The elbow motor of our robot doesn't fit its housing directly: its screws would fall 1.5 mm from the edge of the housing's bore. Design the piece that joins them and keeps the reducer's grease in.

From the housing's face, outward:
- Housing: bore 104 H7, 39 deep, and four M6 threads on a 146 mm circle at 0°, 90°, 180° and 270°.
- Motor: its face must stand at 12 mm, so that its gear reaches the reducer. Flange 100 square and 10 thick, its sides across 0° and 90°. Pilot 95, 3 high; four M8 × 20 screws on a 115 mm circle at 45°.

The motor weighs 5.5 kg, is 150 mm long and peaks at 9.5 N m. It must stay centred on the bore. Spatter outside, grease inside. 400 a year.

Everything that matters here is round and has to share one axis, so the piece is turned from thick 6061 tube, then drilled and tapped.

- **Flange:** 166 across and 12 thick, which sets the motor's distance.
- **Spigot:** 103.9 across and 8 long, in the housing's 104 bore.
- **Bore:** 95 all through, for the motor's pilot.
- **Screws:** the M6 go through at 0° and 90°, where their heads stay 18 mm clear of the motor's sides. The M8 threads lie between them and run right through, with 10 mm engaged.

Two O-rings hold the grease. One of 100 × 2 sits in a groove round the spigot, 2.5 wide, and leaves 2.9 mm of wall under it. One of 96 × 1.5 sits in a step at the mouth of the bore, 1.2 deep, where the motor's face presses it.

The outside is painted black.

The part in CadQuery (millimetres):

```python
"""J3 motor adapter."""

import cadquery as cq

LEAD_IN = 0.5  # chamfer at every mouth and shaft end
WIDE_PLAY = 0.1  # off a spigot over 100, whose seat is milled
SQUEEZE, SEAL_ROOM = 0.2, 1.25  # of an O-ring's cord: what its groove presses off, and the groove's width

SERVO_PILOT, SERVO_CIRCLE, SERVO_SCREW = 95, 115, 8
J3_MOTOR_RING = (96, 1.5)
ADAPTER_RING = (100, 2)
ELBOW_MOTOR_BORE = 104
ADAPTER_D, ADAPTER_THICK, ADAPTER_SPIGOT, ADAPTER_GROOVE_Z = 166, 12, 8, -4
ADAPTER_SCREW_CIRCLE, ADAPTER_SCREW_HOLE = 146, 6.6


def seal_seat(o_ring):
    """The step at the mouth of a pilot bore that takes an O-ring (bore, cord): diameter and depth."""
    return o_ring[0] + 2 * o_ring[1], round((1 - SQUEEZE) * o_ring[1], 1)


ADAPTER_PILOT, ADAPTER_SEAT = ELBOW_MOTOR_BORE - WIDE_PLAY, seal_seat(J3_MOTOR_RING)
GROOVE_D = ELBOW_MOTOR_BORE - 2 * seal_seat(ADAPTER_RING)[1]
GROOVE_WIDTH = SEAL_ROOM * ADAPTER_RING[1]

# Flange and spigot
flange = cq.Workplane("XY").circle(ADAPTER_D / 2).extrude(ADAPTER_THICK).edges("%CIRCLE").chamfer(LEAD_IN)
spigot = (
    cq.Workplane("XY")
    .circle(ADAPTER_PILOT / 2)
    .extrude(-ADAPTER_SPIGOT)
    .faces("<Z")
    .edges()
    .chamfer(LEAD_IN)
)
adapter = flange.union(spigot)

# Pilot bore, with the O-ring's seat at its mouth
bore = (
    cq.Workplane("XY", origin=(0, 0, -ADAPTER_SPIGOT))
    .circle(SERVO_PILOT / 2)
    .extrude(ADAPTER_SPIGOT + ADAPTER_THICK)
)
seat = (
    cq.Workplane("XY", origin=(0, 0, ADAPTER_THICK))
    .circle(ADAPTER_SEAT[0] / 2)
    .extrude(-ADAPTER_SEAT[1])
)
adapter = (
    adapter.cut(bore)
    .cut(seat)
    .edges("%CIRCLE")
    .edges(cq.selectors.RadiusNthSelector(0))
    .chamfer(LEAD_IN)
    .faces(">Z")
    .edges(cq.selectors.RadiusNthSelector(0))
    .chamfer(min(LEAD_IN, 0.4 * ADAPTER_SEAT[1]))
)

# O-ring groove around the spigot
groove = (
    cq.Workplane("XY", origin=(0, 0, ADAPTER_GROOVE_Z - GROOVE_WIDTH / 2))
    .circle(ADAPTER_PILOT / 2 + 1)
    .circle(GROOVE_D / 2)
    .extrude(GROOVE_WIDTH)
)
adapter = adapter.cut(groove)

# Clearance holes for the adapter's screws, tapped holes for the motor's
adapter = (
    adapter.faces(">Z")
    .workplane(origin=(0, 0, 0))
    .polarArray(ADAPTER_SCREW_CIRCLE / 2, 0, 360, 4)
    .hole(ADAPTER_SCREW_HOLE)
    .faces(">Z")
    .workplane(origin=(0, 0, 0))
    .polarArray(SERVO_CIRCLE / 2, 45, 360, 4)
    .hole(SERVO_SCREW)
)

result = adapter
```
